- Job: ties the pedestal of a palletizing robot to a concrete floor.
- Datum: the pedestal's vertical axis, at floor level.
- Above it stands a steel shell, 970 mm outside and 10 mm thick, to be welded on.
- Eight upright gussets, 15 mm thick, stand round the shell at 45° steps from 0°. They reach out to 625 mm from the axis.
- The floor may be drilled anywhere for M24 anchors.
- Loads: 19 kN of weight, 40 kNm of overturning from any side, and once, in a crash, 55 kNm of twist about the axis.
- Floor space: 1.5 × 1.5 m.
- Dusty hall, 5 to 45 °C. 300 a year.

The plate has to spread an overturning moment to the anchors and give the shell a weldable base. I flame-cut a ring from 30 mm S235 plate and drill it.

Eight 25 mm holes lie on a 1,180 mm circle, midway between the gussets, so each anchor is about 218 mm from the nearest gusset and a spanner has room. The worst anchor pulls 4 × 40 / (8 × 1.18) = 17 kN. On its 105 mm lever to the shell, over a 380 mm wide strip, that bends the plate to about 31 MPa. The thickness is there for stiffness, since any spring here is magnified at the end of the arm.

The outside is 1,300 mm, which covers the gussets and leaves 47 mm of steel beyond the holes. An 800 mm opening saves about 118 kg and still leaves a 75 mm ledge inside the shell.

The model, in CadQuery:

```python
"""Floor plate."""

import cadquery as cq

CLEAR = {3: 3.4, 4: 4.5, 5: 5.5, 6: 6.6, 8: 9, 10: 11, 12: 13.5, 16: 17.5, 20: 22, 24: 25}  # ISO 273

FLOOR_D, FLOOR_T, FLOOR_BORE = 1300, 30, 800
GUSSETS = 8

result = (
    cq.Workplane("XY")
    .circle(FLOOR_D / 2)
    .circle(FLOOR_BORE / 2)
    .extrude(FLOOR_T)
    .faces(">Z")
    .workplane(origin=(0, 0, FLOOR_T))
    .polarArray(1180 / 2, 22.5, 360, GUSSETS)
    .hole(CLEAR[24])
)
```
